This blade closes on plastic pipe in a hand cutter, pushed round one step at a time by one pawl and held by another. Datum: its pivot axis, x toward the handle, y up; closing is anticlockwise, and angle 0 is the opening for small pipe.

- Pivot bolt 7.9 mm; guide slot 3.2 mm wide.
- Pipe seat: radius 33.5 mm about (−44.5, −3.5), its front lip at (−73.5, −20). At angle 0 leave at least 42 mm between lip and edge.
- Swing −32° to +75.5°. At 73° the edge must be below the seat.
- Both pawls bear between radii 44 and 47 mm, and the blade advances 8° a stroke; feeding must end near 69°.
- At angle 0 an opening stop stands at 88.5°, between radii 47 and 49 mm. Tipped back for large pipe, it meets the back of the blade at −32°, about 54 mm out at 89°.
- A spring stud with a 6 mm tenon stands on the far face (−z) and is riveted in flush on the near one, 25 mm out at −44°.
- Loads: 2.9 kN on a tooth, 2.8 kN at the pipe.
- 50,000 a year.

Edge, hub and ratchet can be one flat piece, so I blank them together from 3 mm O1 strip, then harden to about 56 HRC and grind. The 3.2 mm slot leaves 0.2 mm of side play.

The teeth have radial faces at 8° pitch, with rounded crests and gullets that suit a blanking die. A tooth is about 6 mm long at its root, so 2.9 kN shears 6 × 3 mm at 160 MPa. The last tooth is lower and only 5.5° on: it holds the blade shut, and the feed ends there.

A thick wedge would jam in stiff pipe. Each side is ground at 4° over 18 mm, and a short 20° bevel keeps the edge itself from being too thin. At angle 0 the edge stands 48 mm from the seat's lip.

A 2 mm step in the rim meets the opening stop. The stud's hole is countersunk to 7.4 mm, so that the rivet can fill it and end flush.

CAD program (FreeCAD, mm):

```python
"""Blade."""

import FreeCAD as App
import Part
from FreeCAD import Vector
from math import cos, radians, sin, tan


def polar(radius, angle, centre=(0, 0)):
    return centre[0] + radius * cos(radians(angle)), centre[1] + radius * sin(radians(angle))


STUD_AT = polar(25, -44)  # in the blade: it carries the return spring and is the closing stop
BLADE_T = 3
BLADE_EYE = 8.1
TIP_R = 47  # the teeth stay within the plain rim that the opening stop rests on
TOOTH_PITCH, TEETH, LAST_TOOTH = 8, 14, -92.5  # degrees round the bolt
CREST, GULLET = (47.9, 0.7), (42.6, 1)  # corner and rounding: the teeth are 3.4 deep, and both pawls bear on their radial faces
END_PITCH, END_CREST = 5.5, (46.8, 0.4)
LUG_R, LUG_ANGLE, LUG_LEAN, LUG_LAND = 49, 88.5, 0.5, 4  # the step that meets the opening stop at angle 0
EDGE = [(-71.5, 41.5), (-26, 3), (-10, 2)]
SPINE = [(-5, 42, 2), (-13, 47.5, 4), (-23.5, 43, 10), (-47, 59, 16), (-63.5, 55.5, 14)]
HUB_R, LUG_ROUND = 10, 0.5
BEVELS = [(0.25, 4), (0.03, 20)]  # half the thickness at the edge, angle a side
BEVEL_END = -11.5


def teeth():
    """The sector's corners, from its end: distance from the bolt, angle and rounding."""
    end = LAST_TOOTH - END_PITCH
    corners = [(GULLET[0], end, 2), (END_CREST[0], end, END_CREST[1])]
    for k in range(TEETH):
        corners += [(r, LAST_TOOTH + k * TOOTH_PITCH, rounding) for r, rounding in (GULLET, CREST)]
    return corners[:-1]


def blade_outline():
    start = teeth()[-1][1]
    half = (LUG_ANGLE - start) / 6
    rim = [(*polar(TIP_R, start), CREST[1]), *((*polar(TIP_R / cos(radians(half)), start + k * half), TIP_R - 5) for k in (1, 3, 5))]
    lug = [(*polar(TIP_R, LUG_ANGLE), LUG_ROUND), (*polar(LUG_R, LUG_ANGLE + LUG_LEAN), LUG_ROUND), (*polar(LUG_R, LUG_ANGLE + LUG_LAND), 1.5)]
    hub = [(-HUB_R, -HUB_R, 7.8), (*polar(HUB_R, LAST_TOOTH), 1.5), (*polar(34, LAST_TOOTH), 10)]
    return [*((*polar(r, a), rounding) for r, a, rounding in teeth()), *rim, *lug, *SPINE, (*EDGE[0], 3), (*EDGE[1], 6), (*EDGE[2], 1.5), *hub]


TENON_D = 6
RIVET_D = 7.4


def blank(corners):
    """A flat outline with rounded corners."""
    points = [Vector(x, y, 0) for x, y, _ in corners]
    arcs = []
    for i, (_, _, radius) in enumerate(corners):
        corner = points[i]
        back = (points[i - 1] - corner).normalize()
        ahead = (points[(i + 1) % len(points)] - corner).normalize()
        half = back.getAngle(ahead) / 2
        setback = radius / tan(half)
        middle = corner + (back + ahead).normalize() * (radius / sin(half) - radius)
        arcs.append((corner + back * setback, middle, corner + ahead * setback))
    edges = []
    for i, (first, middle, last) in enumerate(arcs):
        edges.append(Part.LineSegment(arcs[i - 1][2], first).toShape())
        edges.append(Part.Arc(first, middle, last).toShape())
    return Part.Face(Part.Wire(edges))


def ground_edges():
    """The two straight runs of the cutting edge; the long one runs out past the nose."""
    nose, heel, root = (Vector(x, y, 0) for x, y in EDGE)
    return [(nose + (nose - heel) * 0.1, heel), (heel, heel + (root - heel) * ((BEVEL_END - heel.x) / (root.x - heel.x)))]


blade = blank(blade_outline()).extrude(Vector(0, 0, BLADE_T))
blade.translate(Vector(0, 0, -BLADE_T / 2))
blade = blade.cut(Part.makeCylinder(BLADE_EYE / 2, BLADE_T, Vector(0, 0, -BLADE_T / 2)))
blade = blade.cut(Part.makeCylinder(TENON_D / 2, BLADE_T, Vector(*STUD_AT, -BLADE_T / 2)))
sink = (RIVET_D - TENON_D) / 2
blade = blade.cut(Part.makeCone(TENON_D / 2, RIVET_D / 2, sink, Vector(*STUD_AT, BLADE_T / 2 - sink)))

for start, end in ground_edges():
    along = (end - start).normalize()
    inward = Vector(-along.y, along.x, 0)
    for land, angle in BEVELS:
        slope = tan(radians(angle))
        profile = [(-0.05, land - 0.05 * slope), ((BLADE_T - land) / slope, BLADE_T), (-0.05, BLADE_T)]
        corners = [start + inward * x + Vector(0, 0, z) for x, z in profile]
        wheel = Part.Face(Part.makePolygon(corners + corners[:1])).extrude(end - start)
        blade = blade.cut(wheel).cut(wheel.mirror(Vector(0, 0, 0), Vector(0, 0, 1)))

result = blade.removeSplitter()
Part.show(result)
```
